A grain unloading column stands on a steel deck. Between the deck's flange and the column's lowest gearbox housing there must be a short pedestal.

- Below: a flat ring, 194 inside and 256 outside, held by eight M8 bolts on a 234 circle. A socket must reach their heads from above.
- Above: a flat round cap, 210 across. Its underside is 91.7 above the ring's top face.
- Two M10 bolt heads, 90.5 apart, hang under the middle of the cap and need free space.
- Load: 2 kN of weight and a bending moment of 1.5 kNm from any side, doubled on rough ground.
- Outdoors, in mud and wash water. 200 a year.

The bending can come from any side, so a round tube is the natural section. I take 203.2 × 3 mild steel tube. It lands on both the ring and the cap, with room outside for weld beads.

At 3 kNm the stress is 3,000,000 / 93,000 = 32 MPa, so the 3 mm wall is ample. The bolt circle has a radius of 117 and the tube one of 101.6. That leaves 15 mm from bolt centre to tube, enough for an M8 socket.

The hollow middle clears the two gearbox bolts. They are tightened from below before the pedestal goes onto the deck.

It is sawn square to 91.7 and welded at both ends. The saw cut sets the height, so the part needs no machining. Bare mild steel would rust in mud and wash water, so after welding it is painted, inside and out, before the gearbox goes in.

The model, in build123d:

```python
"""Column foot."""

from functools import cache
from build123d import *

THICK = 6.35
SLAB = 9.53
TUBE = 3
CUT = Mode.SUBTRACT
FRAME_Z = 660  # top of the frame
RAIL = (50.8, 88.9, 4.76)  # box section: width, height, wall
FRAME_LOW = FRAME_Z - RAIL[1]
DECK_Z = FRAME_LOW + SLAB
AUGER_Z = 790
BOX_FOOT = 105
TUBE_D = 203.2


def spot(axis, at, u, v):
    """The point (u, v) of the plane across an axis: (y, z) across x, (x, z) across y, (x, y) across z."""
    return Vector({"x": (at, u, v), "y": (u, at, v), "z": (u, v, at)}[axis])


def discs(axis, ends, d, *centres, mode=Mode.ADD):
    """Cylinders along an axis, one on each centre, or on the axis itself."""
    planes = [Plane(spot(axis, min(ends), *c[:2]), z_dir=spot(axis, 1, 0, 0)) for c in centres or [(0, 0)]]
    add([Solid.make_cylinder(d / 2, abs(ends[1] - ends[0]), plane) for plane in planes], mode=mode)


def holes(axis, ends, d, *centres):
    discs(axis, ends, d, *centres, mode=CUT)


def round_tube(d, wall, length):
    discs("z", (0, length), d)
    holes("z", (0, length), d - 2 * wall)


@cache
def make_column_foot():
    with BuildPart() as piece:
        round_tube(TUBE_D, TUBE, AUGER_Z - BOX_FOOT - DECK_Z - 2 * THICK)
    return piece.part


result = make_column_foot()
```
